This cushion is the padding of a child's drum stool, sat on for an hour or two at a time. Heights are from the top of the board it is glued to, a plywood disc 268 mm across with air holes. Four tee-nut flanges stand 1.3 mm proud of the board, on a 56 mm square.

A tight vinyl cover, 1 mm thick, goes over it, and the finished seat is 270 mm across. The cover's seam runs round the side at 51 mm. For 12 mm below the seam there are three layers of vinyl in place of one.

The sitter needs at least 50 mm of padding in the middle and no hard edge under the thighs while pedalling. Load is up to 1,000 N. Yearly quantity: 20,000.

Three layers of vinyl at the seam take 3 mm on each side, so the foam is 264 mm across there. It widens to 266 mm at the board, and this slight taper helps it out of the mould.

It is 62 mm thick in the middle. The top falls in a shallow arc by 8 mm towards the side, and the shoulder is rounded 9 mm, so the thighs meet no edge. The crown also keeps the cover stretched without wrinkles.

Over the full face, 1,000 N is about 18 kPa, which suits flexible polyurethane foam. At this volume it is foamed in a closed mould, which gives the crown and shoulder without trimming. The mould parts at the flat underside, the face that is glued. That face has no pockets for the tee nuts; the foam gives way over their 1.3 mm flanges.

The model, in CadQuery:

```python
"""Cushion. z = 0 is the board's underside; the glued face, on the board's top, lies at z = 9."""

import math

import cadquery as cq

SEAT_D, SEAM_H, SHOULDER_H, CROWN_H, SHOULDER_R = 270, 60, 64, 72, 10
VINYL_T = 1
ALLOWANCE = 12
BOARD_D = SEAT_D - 2 * VINYL_T
BOARD_T = 9
radius = SEAT_D / 2 - 3 * VINYL_T
inset = VINYL_T
base_z = BOARD_T
base_radius = BOARD_D / 2 - VINYL_T

top, corner = (0, CROWN_H - inset), (radius, SHOULDER_H - inset)
side = [(base_radius, base_z), (radius, SEAM_H - ALLOWANCE)]

# The crown is a spherical cap, level at the top
rise = top[1] - corner[1]
crown_r = (radius**2 + rise**2) / (2 * rise)
crown_mid = (radius / 2, top[1] - crown_r + math.sqrt(crown_r**2 - (radius / 2) ** 2))

pad = (
    cq.Workplane("XZ")
    .polyline([top, (0, base_z), *side, corner])
    .threePointArc(crown_mid, top)
    .close()
    .revolve(360, (0, 0, 0), (0, 1, 0))
    .edges()
    .filter(lambda e: abs(e.Center().z - corner[1]) < 0.01)
    .fillet(SHOULDER_R - inset)
)

result = pad
```
